Every driven joint of a prosthetic hand turns on a short hollow axle that is also half of an overload clutch.

- Bearings: two greased bronze bushes, bore 7.2 mm, from 4.6 to 6.3 mm either side of the middle. Their inner faces locate the axle; allow about 0.15 mm of end play.
- A bronze worm wheel, 4.8 mm wide and centred, sits on the axle. Its bore is made to suit, up to 10.5 mm.
- The wheel must drive up to 4 N m and slip above that, then grip again without sticking. A disc spring, 8.2 mm bore, presses it along the axle with 980 N. The setting must be adjustable from one side, within 4.5 mm of the middle.
- Output: a 4.5 mm square steel pin with 0.4 mm corners passes right through and can be pulled out.
- The room round the axle is 17.4 mm across.
- Needed: 900 a year.

A flat clutch face of this size can't carry 4 N m with 980 N, so I let the wheel ride on a cone. At 9° the spring's force becomes 980 / sin 9° = 6,300 N on the surface. At a mean radius of 4.7 mm, 4 N m then needs a friction of 0.14, about what greased steel on bronze gives. That is a friction angle of just under 8°, less than the cone's 9°, so the wheel shouldn't stick; the margin is small and must be tested.

Past the cone an 8 × 0.5 mm thread takes a nut that sets the spring, with a relief groove before it. Shoulders at 4.525 mm leave the end play, and the journals are 7.17 mm.

The square hole, 4.52 mm, is broached right through the 13 mm length. At its corners only about 0.55 mm of journal wall remains. So the axle is 420 stainless, turned and broached soft, then hardened, with journals and cone ground.

CAD program (FreeCAD, mm):

```python
"""Axle."""

from math import radians, tan
import FreeCAD as App
import Part
from FreeCAD import Vector

JOURNAL_PLAY = 0.03  # of a ground journal in its bush, taken off the shaft
AXLE_FLOAT = 0.15
AXLE_BUSH = (7.2, 11, 1.7)
AXLE_HALF = 6.5
AXLE_SEAT_D = 8
GEAR_ROOM_HALF = 4.6
SQUARE_HOLE = 4.52
SQUARE_CORNER = 0.4
CONE_D, CONE_ANGLE, CONE_X, WHEEL_X, NUT_X = 8.6, 9, (-4.2, 2), (-2.4, 2.4), (3.3, 4.4)


def half_section(points):
    """(radius, z) points of a turned piece."""
    corners = [Vector(r, 0, z) for r, z in points]
    return Part.Face(Part.makePolygon(corners + corners[:1]))


JOURNAL_R = (AXLE_BUSH[0] - JOURNAL_PLAY) / 2
RELIEF_X = (CONE_X[1], NUT_X[0] - 0.4)
RELIEF_R = 3.65
AXLE_SHOULDER = GEAR_ROOM_HALF - AXLE_FLOAT / 2
CONE = [(CONE_D / 2 + (WHEEL_X[1] - x) * tan(radians(CONE_ANGLE)), x) for x in CONE_X]
AXLE_OUTSIDE = [(JOURNAL_R - 0.2, -AXLE_HALF), (JOURNAL_R, 0.2 - AXLE_HALF), (JOURNAL_R, -AXLE_SHOULDER), (5, -AXLE_SHOULDER), *CONE,
                (RELIEF_R, RELIEF_X[0]), (RELIEF_R, RELIEF_X[1]), (AXLE_SEAT_D / 2, RELIEF_X[1]),
                (AXLE_SEAT_D / 2, AXLE_SHOULDER - 0.1), (AXLE_SEAT_D / 2 - 0.1, AXLE_SHOULDER), (JOURNAL_R, AXLE_SHOULDER),
                (JOURNAL_R, AXLE_HALF - 0.2), (JOURNAL_R - 0.2, AXLE_HALF)]


def solid_section(outside):
    return half_section([(0, outside[0][1]), *outside, (0, outside[-1][1])])


def square_hole(low, high):
    hole = Part.makeBox(SQUARE_HOLE, SQUARE_HOLE, high - low, Vector(-SQUARE_HOLE / 2, -SQUARE_HOLE / 2, low))
    upright = [e for e in hole.Edges if e.BoundBox.ZLength > (high - low) / 2]
    return hole.makeFillet(SQUARE_CORNER, upright)


part = solid_section(AXLE_OUTSIDE).revolve(Vector(0, 0, 0), Vector(0, 0, 1), 360)
part = part.cut(square_hole(-AXLE_HALF, AXLE_HALF))

result = part
Part.show(result)
```
